When a gas cylinder trolley is tilted back, the cylinder leans into two identical cradles, one low and one high. Each joins the trolley's two uprights and keeps the cylinder centred.

- Cylinders measure 300 to 320 mm across.
- The uprights' rear faces are the datum plane. Each is flat from 178 to 192 mm either side of the trolley's middle, and the cradle is fixed there.
- The cylinder's back lies 99 mm behind that plane.
- Worst load: 670 N straight back, with the trolley on its back and 100 kg aboard.
- A bracket on the same uprights starts 22 mm above the lower cradle's mid-height.
- Outdoor use, knocks from steel cylinders.
- 4,000 a year.

A shallow curved band does this with one piece of stock: S355 flat bar, 30 × 4 mm, bent the easy way. Its 30 mm height stays 7 mm below the bracket.

The middle is an arc of 160 mm inner radius over 110°, so the largest cylinder nests and smaller ones still settle in the centre. Short slants and two knees bring the band forward to straight 30 mm feet, which lie flat on the uprights for welding and end 190 mm from the middle.

With a 320 mm cylinder the band works as a sling. Each foot carries 335 N about 24 mm from the upright's edge: 8 Nm over 80 mm³ gives 100 MPa, against a yield of 355. A 300 mm cylinder bears on a narrower patch and bends the arc more, so that case needs a load test.

CAD program (CadQuery, mm):

```python
"""Cradle."""

from math import cos, radians, sin
import cadquery as cq

WEB = 60
CYLINDER_D = 310
CYLINDER_Y = -26
CRADLE_W = 30
CRADLE_T = 4
CRADLE_R, CRADLE_KNEE, CRADLE_ANGLE, CRADLE_END = 162, 12, 55, 190  # on the centre line
CRADLE_DEPTH = CYLINDER_Y + CYLINDER_D / 2 - WEB / 2
CRADLE_SLANT = (CRADLE_DEPTH - (CRADLE_R + CRADLE_KNEE) * (1 - cos(radians(CRADLE_ANGLE)))) / sin(radians(CRADLE_ANGLE))
CRADLE_FOOT = CRADLE_END - (CRADLE_R + CRADLE_KNEE) * sin(radians(CRADLE_ANGLE)) - CRADLE_SLANT * cos(radians(CRADLE_ANGLE))


def side(offset):
    """Ends of the straights and bends, left to right, at an offset above the centre line."""
    s, c = sin(radians(CRADLE_ANGLE)), cos(radians(CRADLE_ANGLE))
    knee_x = CRADLE_FOOT - CRADLE_END
    knee_r, crown_r = CRADLE_KNEE - offset, CRADLE_R + offset
    left = [
        (-CRADLE_END, CRADLE_T / 2 + offset),
        (knee_x, CRADLE_T / 2 + offset),
        (knee_x + knee_r * s, CRADLE_T / 2 + CRADLE_KNEE - knee_r * c),
        (-crown_r * s, CRADLE_T / 2 + CRADLE_DEPTH - CRADLE_R + crown_r * c),
    ]
    return left + [(-x, y) for x, y in reversed(left)]


top = side(CRADLE_T / 2)
bottom = side(-CRADLE_T / 2)

result = (
    cq.Workplane("XY")
    .moveTo(*top[0])
    .lineTo(*top[1])
    .tangentArcPoint(top[2], relative=False)
    .lineTo(*top[3])
    .tangentArcPoint(top[4], relative=False)
    .lineTo(*top[5])
    .tangentArcPoint(top[6], relative=False)
    .lineTo(*top[7])
    .lineTo(*bottom[7])
    .lineTo(*bottom[6])
    .tangentArcPoint(bottom[5], relative=False)
    .lineTo(*bottom[4])
    .tangentArcPoint(bottom[3], relative=False)
    .lineTo(*bottom[2])
    .tangentArcPoint(bottom[1], relative=False)
    .lineTo(*bottom[0])
    .close()
    .extrude(CRADLE_W / 2, both=True)
)
```
